300 a year of a small gear for the wrist rotator of a child's prosthetic hand. It sits on the gearmotor's shaft and turns the wheel under the hand three times slower.

The shaft is 3 mm across with a flat 1 mm from its axis. It stands out of a deck and ends 3.4 mm above it. The flat starts 0.3 mm above the deck, so the gear seats on the round part below, and glue keeps it there. The wheel has 36 teeth, module 0.5, 20°, profile shift -0.3. Its axis is 12 mm away and its teeth lie from 0.42 to 3.42 mm above the deck. Your gear turns in a pocket 8 mm across.

A clutch behind the wheel slips at 0.8 N m at most, so no more than 0.27 N m reaches the shaft. The gear runs in grease, in both directions, and makes three turns for each of the wheel's.

A third of 36 gives 12 teeth, which at module 0.5 also fits the 12 mm centre distance. So few teeth would be undercut at the root, so the profile is shifted out by 0.3, the amount the wheel gives back. The tips then measure 7.3 mm and clear the pocket by 0.35 mm. Over the 3 mm bore 1.0 mm of steel remains at the root.

The gear is 3.1 mm wide, from 0.3 mm above the deck to the shaft's end, and covers practically the whole wheel. A tooth carries 0.27 / 0.003 = 90 N, roughly 180 MPa at its root.

These teeth meet three times as often as the wheel's, so they need a harder skin. 42CrMo4 is turned, broached for the flat, hobbed and then nitrided. Nitriding hardly moves the steel, so the flatted bore keeps its fit without grinding.

CAD program (OpenSCAD, mm):

```openscad
// Wrist pinion. z = 0 is its lower face, 0.3 mm above the deck.

$fn = 96;

SPINDLE_D = 3;  // the gearmotor's shaft
SPINDLE_FLAT = 1;  // the flat's distance from the axis
WRIST_PINION = [0.5, 12, 0.3];  // module, teeth, profile shift
BACKLASH = 0.04;  // taken off the teeth of each gear
PRESSURE_ANGLE = 20;
WRIST_PINION_W = 3.1;

function polar(radius, angle) = radius * [cos(angle), sin(angle)];
function pitch_radius(gear) = gear[0] * gear[1] / 2;
function tip_radius(gear) = pitch_radius(gear) + gear[0] * (1 + gear[2]);

// The involute's polar angle at radius r, in radians
function involute(r, base) = let (a = acos(min(base / r, 1))) tan(a) - a * PI / 180;

// A smooth curve through the values v, at t = 0 to len(v) - 1
function slope(v, i) =
    let (n = len(v) - 1)
    i == 0 ? (-11 * v[0] + 18 * v[1] - 9 * v[2] + 2 * v[3]) / 6 :
    i == n ? (11 * v[n] - 18 * v[n - 1] + 9 * v[n - 2] - 2 * v[n - 3]) / 6 :
    (v[i + 1] - v[i - 1]) / 2;

function smooth(v, t) =
    let (i = min(floor(t), len(v) - 2), u = t - i)
    v[i] * (1 + 2 * u) * pow(1 - u, 2) + slope(v, i) * u * pow(1 - u, 2)
    + v[i + 1] * u * u * (3 - 2 * u) - slope(v, i + 1) * u * u * (1 - u);

// The face of an involute gear, with a tooth on +x.
module toothed(gear, backlash = BACKLASH) {
    teeth = gear[1];
    pitch = pitch_radius(gear);
    tip = tip_radius(gear);
    root = tip - 2.25 * gear[0];
    base = pitch * cos(PRESSURE_ANGLE);
    thick = PI * pitch / teeth + 2 * gear[2] * gear[0] * tan(PRESSURE_ANGLE) - backlash;
    step = 360 / teeth;

    // half the tooth's angle, from root to tip
    half = [for (k = [0:5])
        let (r = root + (tip - root) * k / 5)
        (thick / 2 / pitch + involute(pitch, base) - involute(r, base)) * 180 / PI];
    fine = 8;  // facets between two values of half
    n = 5 * fine;
    flank = [for (j = [0:n]) [root + (tip - root) * j / n, smooth(half, j / fine)]];
    gap = step - 2 * half[0];

    polygon([for (k = [0:teeth - 1]) each concat(
        [for (j = [0:n]) polar(flank[j][0], k * step - flank[j][1])],
        [polar(tip, k * step)],
        [for (j = [n:-1:0]) polar(flank[j][0], k * step + flank[j][1])],
        [for (j = [1:5]) polar(root, k * step + half[0] + gap * j / 6)]
    )]);
}

// A round with a flat on +x.
module flatted(d, flat) {
    intersection() {
        circle(d = d);
        translate([-d, -d]) square([d + flat, 2 * d]);
    }
}

linear_extrude(height = WRIST_PINION_W)
    difference() {
        toothed(WRIST_PINION);
        flatted(SPINDLE_D, SPINDLE_FLAT);
    }
```
